- Job: lead the cables up through the hollow waist drive of a palletizing arm, and keep the drive's grease away from them.
- Datum: the reducer's lower output face, z upward. The tube stands still with this face.
- Reducer bore: 104 mm, from z = 0 to 145. Above it, to z = 201, a gear sleeve of the same bore spins round the tube.
- Fixing: four M6 threads on a 116 mm circle in the output face. The opening below is 140 mm wide.
- A lip seal for a 100 mm shaft sits at z = 233 to 245 in the turret, which turns ±160° at up to 130°/s.
- The turret's top is at z = 253; cables must not touch its edge.
- Contents: ten leads, four of them power cables, and a push-in grommet for a 90 mm hole at the top.
- Grease must not leak down past the fixing.
- 400 a year.

The tube must pass a 104 mm bore, carry a 100 mm seal and leave 90 mm for the cables. That gives a 5 mm wall and 2 mm of air to the spinning sleeve.

I turn it from C45 hollow bar whose bore is already 90 mm, so only the outside and the ends are cut.

- **Foot:** a 130 mm flange, 8 mm thick, passes the 140 mm opening and takes four M6 screws.
- **Pilot:** 103.96 mm in diameter and 14 mm long, it centres the tube in the reducer.
- **Grease barrier:** a groove in the pilot, 100 mm at its root, holds a 2.5 mm O-ring. The 2 mm gap squeezes it by a fifth.
- **Top:** the tube ends at z = 261, 8 mm above the turret, so the cables bend over the grommet and not over the turning edge.

At 130°/s the seal's lip slides at only 0.11 m/s.

The tube goes in from below, top end first and against the seal's lip, which when free is a millimetre or two smaller than its shaft. A plain 0.6 mm chamfer would leave an edge 98.8 mm across, which can cut the lip or fold it back and let grease out to the cables. So I turn a smooth lead-in there, from 100 mm at z = 253 down to 94.5 mm at z = 261; it begins 8 mm above the seal, and leaves a flat end 1.65 mm wide under the grommet's rim.

CAD program (FreeCAD, mm):

```python
"""Waist cable tube."""

import math
import FreeCAD as App
import Part
from FreeCAD import Vector


def polar(radius, angle):
    return (radius * math.cos(math.radians(angle)), radius * math.sin(math.radians(angle)))


def ring(diameter, count):
    """Spots on a bolt circle; they straddle the x axis."""
    return [polar(diameter / 2, 180 / count + 360 * k / count) for k in range(count)]


def spun(points):
    """The solid swept about z by the outline through points (radius, z)."""
    outline = [Vector(r, 0, z) for r, z in points]
    face = Part.Face(Part.makePolygon(outline + outline[:1]))
    return face.revolve(Vector(0, 0, 0), Vector(0, 0, 1), 360)


CLEAR = {3: 3.4, 4: 4.5, 5: 5.5, 6: 6.6, 8: 9, 10: 11, 12: 13.5, 16: 17.5, 20: 22}
SLIP = 0.04  # comes off every spigot
REDUCER_BORE = 104
GEAR_Z, GEAR_WIDTH = 191, 30
SEAL_SHAFT = 100
TUBE_BORE, TUBE_FLANGE, TUBE_CIRCLE, TUBE_SCREW = 90, 130, 116, 6
TUBE_FLANGE_T, TUBE_PILOT_L, TUBE_GROOVE_Z, TUBE_GROOVE_W = 8, 14, 6, 3.15
TUBE_LEAD = (2.75, 8)  # how much the top end narrows in radius, and over what length, to open the seal's lip
ROOF_GAP = 10  # over a centre gear

edge = 0.6
roof = GEAR_Z + GEAR_WIDTH + ROOF_GAP
top = roof + 30
flange = TUBE_FLANGE / 2
pilot = (REDUCER_BORE - SLIP) / 2
bore = TUBE_BORE / 2
r = SEAL_SHAFT / 2
drop, length = TUBE_LEAD

# For the O-ring in a cable tube's pilot: diameter, from z, to z
root, low, high = SEAL_SHAFT, TUBE_GROOVE_Z, TUBE_GROOVE_Z + TUBE_GROOVE_W

tube = spun([
    # flange
    (flange - edge, -TUBE_FLANGE_T),
    (flange, -TUBE_FLANGE_T + edge),
    (flange, -edge),
    (flange - edge, 0),
    # pilot and its groove
    (pilot, 0),
    (pilot, low),
    (root / 2, low),
    (root / 2, high),
    (pilot, high),
    (pilot, TUBE_PILOT_L - edge),
    (pilot - edge, TUBE_PILOT_L),
    # lead-in for the seal
    (r, TUBE_PILOT_L),
    (r, top - length),
    (r - drop, top),
    # bore
    (bore + edge, top),
    (bore, top - edge),
    (bore, -TUBE_FLANGE_T + edge),
    (bore + edge, -TUBE_FLANGE_T),
])

tube_holes = [
    Part.makeCylinder(CLEAR[TUBE_SCREW] / 2, TUBE_FLANGE_T + 2, Vector(x, y, -TUBE_FLANGE_T - 1))
    for x, y in ring(TUBE_CIRCLE, 4)
]

result = tube.cut(tube_holes)
Part.show(result)
```
